On a small quadcopter, this plate is the roof over the electronics and carries the battery. The datum is the craft's centre, x right and y forward, in mm.

1. It rests on six M2 posts at (±12, 59), (±12, 26.7) and (±12, -59).
2. Tabs of two camera plates, 2 mm thick and 4 mm long along y, enter at (±11.2, 35.5) and (±11.2, 50).
3. Two battery leads of 3.4 mm diameter pass through near (±7, 18.6), at a slant.
4. A strap must pass through the plate on both sides of the centre line, near the middle.
5. The payload of 150 g pulls with up to 7.7 N at full thrust.
6. The propellers sweep the space beyond x = ±31.

The yearly need is 1,000. Mass counts, and the plate gets scraped when the craft lands upside down.

The longest free span is between the posts at y = -59 and 26.7, or 85.7 mm. With the payload in the middle, the moment is 7.7 × 85.7 / 4 = 165 N mm.

The span's narrowest section lies beside the strap windows, where nearly 16 mm of material remains. In 2 mm sheet that is 10.5 mm³ and 16 MPa. Phenolic laminate bears about 100 MPa, so there is no need for a dearer sheet. Routing cuts the whole outline without tooling.

Two long windows beside a 6.8 mm centre rib take the strap. Two triangular windows ahead of them take the leads, with room for a 6.9 mm circle in each, so a slanting lead isn't pinched. Further windows in the nose and tail save mass.

The plate is widest, about 41 mm, around the strap windows and narrows to about 30 mm at the ends. It stays 10 mm clear of the propellers.

CAD program (CadQuery, mm):

```python
"""Top plate."""

import cadquery as cq

PLATE_T = 2
M2_CLEAR = 2.2
STANDOFF_X, STANDOFF_END_Y, STANDOFF_MID_Y = 12, 59, 26.7
CAMERA_SLOT_X, CAMERA_SLOT_YS, CAMERA_SLOT_L, CAMERA_SLOT_W = 11.2, (35.5, 50), 5.6, 2.1  # tabs of 2 mm camera plates
TOP_HALF = [(0, -54.6, 4), (8.6, -63, 2), (15.2, -62.4, 4), (15.2, -30, 25), (20.9, -16.8, 4), (15.6, -4, 25), (16.4, 9, 20), (17.9, 15.5, 4), (15.1, 23, 20), (15.1, 62, 3), (8, 62, 2.5), (5.5, 50.5, 3), (0, 47, 4)]
TOP_DIAMOND = [(0, -42.6, 1.1), (5.6, -26.5, 2), (0, -17.8, 1.1)]
TOP_TRIANGLE = [(0, 31.8, 1.1), (7.4, 44.6, 1.5)]
TOP_STRAP = [(3.4, -12.8, 2), (11.4, -23.2, 1.1), (15, -16.5, 2), (11.8, -5, 15), (10.6, 7.8, 1.1), (3.4, 0, 2)]
TOP_TAIL = [(3.8, -47.5, 2), (9.4, -54, 1.1), (9.4, -32.4, 1.1), (3.8, -42, 2)]
TOP_LEAD = [(3.3, 24.8, 1.1), (3.3, 7.8, 1.1), (12, 21.5, 1.8)]


def mirrored(half):
    """A whole outline from its half on the +x side."""
    return half + [(-x, y, r) for x, y, r in reversed(half) if x]


def outline(corners):
    """A flat shape through corners (x, y, radius)."""
    points = [(x, y) for x, y, _ in corners]
    shape = cq.Sketch().polygon(points + points[:1])
    for x, y, radius in corners:
        shape = shape.reset().vertices(cq.selectors.NearestToPointSelector((x, y, 0))).fillet(radius)
    return shape.reset()


def prism(*outlines):
    """Outlines extruded through the plate's thickness."""
    return cq.Workplane("XY").placeSketch(*outlines).extrude(PLATE_T)


def standoff_points(*ys):
    return [(sx * STANDOFF_X, y) for y in ys for sx in (1, -1)]


camera_points = [(sx * CAMERA_SLOT_X, y) for y in CAMERA_SLOT_YS for sx in (1, -1)]
middle_windows = prism(outline(mirrored(TOP_DIAMOND)), outline(mirrored(TOP_TRIANGLE)))
side_windows = prism(outline(TOP_STRAP), outline(TOP_TAIL), outline(TOP_LEAD))

plate = (
    prism(outline(mirrored(TOP_HALF)))
    .cut(middle_windows)
    .cut(side_windows)
    .cut(side_windows.mirror("YZ"))
    .pushPoints(camera_points)
    .slot2D(CAMERA_SLOT_L, CAMERA_SLOT_W, 90)
    .cutBlind(PLATE_T)
    .pushPoints(standoff_points(STANDOFF_END_Y, STANDOFF_MID_Y, -STANDOFF_END_Y))
    .circle(M2_CLEAR / 2)
    .cutBlind(PLATE_T)
)

result = plate
```
